This is a 1,980 mm length of corner post for a lift tower, and it also houses the rising cables and a junction box 120 mm wide, 280 mm high and 78 mm deep with its mounting bar and lid, centred 770 mm above the post's lower end. Beams bolt on with M16 at 40, 950, 1,030 and 1,940 mm height, on both sides 50 mm from the outer face and on the outer face 50 mm off its centre line toward the shaft; plates that fit inside the ends join it to the next lengths. Cables of up to 15 mm, with grommets for 40 mm holes, come through the outer face at 230, 540 and 1,090 mm height, the load is 10 kN of compression, the corner leaves 220 x 120 mm in plan, and 60 are needed a year.

The box must go in and stay reachable, so the post is an open section: a lipped channel of 200 x 100 mm, laser-cut and folded from 5 mm mild steel. Its 30 mm lips leave a mouth of 140 mm, which the 120 mm box passes. Inside, 35 mm stays free on each side of the box for 15 mm cables.

Strength doesn't set the section. With the largest cable hole taken out, about 1,900 mm² remains, so 10 kN gives some 5 MPa. The lips stiffen the free edges of the flanges.

The beam holes are 18 mm, which gives M16 bolts 2 mm of play for lining up the tower. Three 40 mm holes in the web take the grommets. The middle one lies 90 mm below the box, so that cables can turn up into its entries. All holes are cut in the flat before folding.

The model, in build123d:

```python
"""Riser post."""

from build123d import *

UP = (0, 0, 1)
FAR = (0, 1, 0)
IN = (1, 0, 0)
CLEAR = {3: 3.2, 4: 4.5, 5: 5.5, 6: 6.6, 8: 9, 10: 11, 12: 13.5, 16: 18, 20: 22}
TOWER_Y = 1050
POST_W, POST_D, POST_LIP, POST_T, POST_L = 200, 100, 30, 5, 1980
POST_Y = TOWER_Y - POST_W / 2
SHAFT_Y = TOWER_Y - POST_W  # inner flanges of the posts
CROSS_BOLT_Y = SHAFT_Y + POST_D / 2
POST_ENTRY_D, POST_ENTRIES = 40, [(-40, -760), (-18, -450), (60, 100)]  # cable holes, from the post's middle
TEE_BOLT = 40
STANDING = (Align.CENTER, Align.CENTER, Align.MIN)


def at(point, way=UP, side=None):
    """A place whose z axis points the given way."""
    return Plane(origin=Vector(point), x_dir=side or (FAR if way[0] else IN), z_dir=way).location


def boss(d, length, points=((0, 0, 0),), way=UP, mode=Mode.ADD):
    with Locations(*[at(point, way) for point in points]):
        Cylinder(d / 2, length, align=STANDING, mode=mode)


def holes(d, depth, points=((0, 0, 0),), way=UP):
    boss(d, depth, points, way, Mode.SUBTRACT)


def folded(points, t):
    """Section of a sheet that lies left of the points, with square bends of inside radius t."""
    path = [Vector(point) for point in points]
    lefts = [Vector(UP).cross(b - a).normalized() for a, b in zip(path, path[1:])]
    shifts = [lefts[0], *(a + b for a, b in zip(lefts, lefts[1:])), lefts[-1]]
    back = [point + shift * t for point, shift in zip(path, shifts)]
    with BuildSketch() as sketch:
        Polygon(*path, *back[::-1], align=None)
        for n, (a, b) in enumerate(zip(lefts, lefts[1:]), 1):
            outer, inner = (path[n], back[n]) if a.cross(b).Z > 0 else (back[n], path[n])
            fillet(sketch.vertices().sort_by_distance(inner)[0], t)
            fillet(sketch.vertices().sort_by_distance(outer)[0], 2 * t)
    return sketch.sketch


def post(length, bolt_heights):
    """Lipped channel, web on x = 0, with the beams' holes in its web and both flanges."""
    half, lip = POST_W / 2, POST_W / 2 - POST_LIP
    zs = [z - length / 2 for z in bolt_heights]
    with BuildPart() as part:
        section = [(POST_D, lip), (POST_D, half), (0, half), (0, -half), (POST_D, -half), (POST_D, -lip)]
        extrude(folded(section, POST_T), length / 2, both=True)
        holes(CLEAR[16], POST_W, [(POST_D / 2, -half, z) for z in zs], FAR)
        holes(CLEAR[16], POST_T, [(0, CROSS_BOLT_Y - POST_Y, z) for z in zs], IN)
    return part.part


def make_post():
    return post(POST_L, [TEE_BOLT, POST_L / 2 - TEE_BOLT, POST_L / 2 + TEE_BOLT, POST_L - TEE_BOLT])


with BuildPart() as part:
    add(make_post())
    holes(POST_ENTRY_D, POST_T, [(0, y, z) for y, z in POST_ENTRIES], IN)

result = part.part
```
